Four supports keep a vacuum chamber at 120 °C from heating the metal deck under it; 80 are needed a year.

- The chamber's flat underside stands 3 mm above the deck. It has an M8 thread over each support.
- The deck is 7 mm thick in all, with a 13.4 mm hole on the same axis.
- An M8 bolt comes up from below, with a washer of 21 mm across under the deck. It must not touch the side of the hole.
- Each support carries up to 300 N, with someone leaning on the chamber's lid, besides the bolt's clamping force.
- Other openings in the deck begin 27 mm from the axis.
- The chamber stays hot for days at a time.

Heat and steady pressure together decide the material. PEEK stays strong enough at 120 °C, where acetal would creep. At 80 pieces a year I turn them from rod.

The flange is 25 mm across and 3 mm thick, and sets the chamber's height. It rests on the deck over a ring of 350 mm², so 300 N gives 0.9 MPa. The bolt can add far more: at an ordinary 16 N m it clamps with about 16 N m / (0.2 x 8 mm) = 10 kN, or 29 MPa, and hot PEEK would creep under that and let the bolt go slack. Tighten the bolts to only 3 N m. That clamps with about 1.9 kN and, with the 300 N, makes 6.2 MPa, which PEEK bears at 120 °C. If the deck stayed at 25 °C, each ring would pass 0.25 W/m K x 350 mm² x 95 K / 3 mm, about 3 W. The steel bolt conducts as well.

A spigot of 13 mm sits in the deck's hole with 0.2 mm of play all round. Its 9 mm bore holds the bolt clear of the hole's edge and keeps the chamber in place.

The spigot is 6 mm long and ends 1 mm above the deck's underside. The washer therefore clamps the deck and doesn't push on the spigot, which would lift the flange off its seat.

The part in OpenSCAD (millimetres):

```openscad
// Chamber insulator.

$fn = 96;

CLEAR_8 = 9;
INSULATOR_D = 25;
INSULATOR_H = 3;
INSULATOR_SPIGOT = [13, 6];

// Revolves corners [diameter, height] about the z axis.
module turned(corners) {
    rotate_extrude()
        polygon([for (c = corners) [c[0] / 2, c[1]]]);
}

module insulator() {
    d = INSULATOR_SPIGOT[0];
    length = INSULATOR_SPIGOT[1];
    turned([
        [CLEAR_8, -length],
        [d, -length],
        [d, 0],
        [INSULATOR_D, 0],
        [INSULATOR_D, INSULATOR_H],
        [CLEAR_8, INSULATOR_H]
    ]);
}

insulator();
```
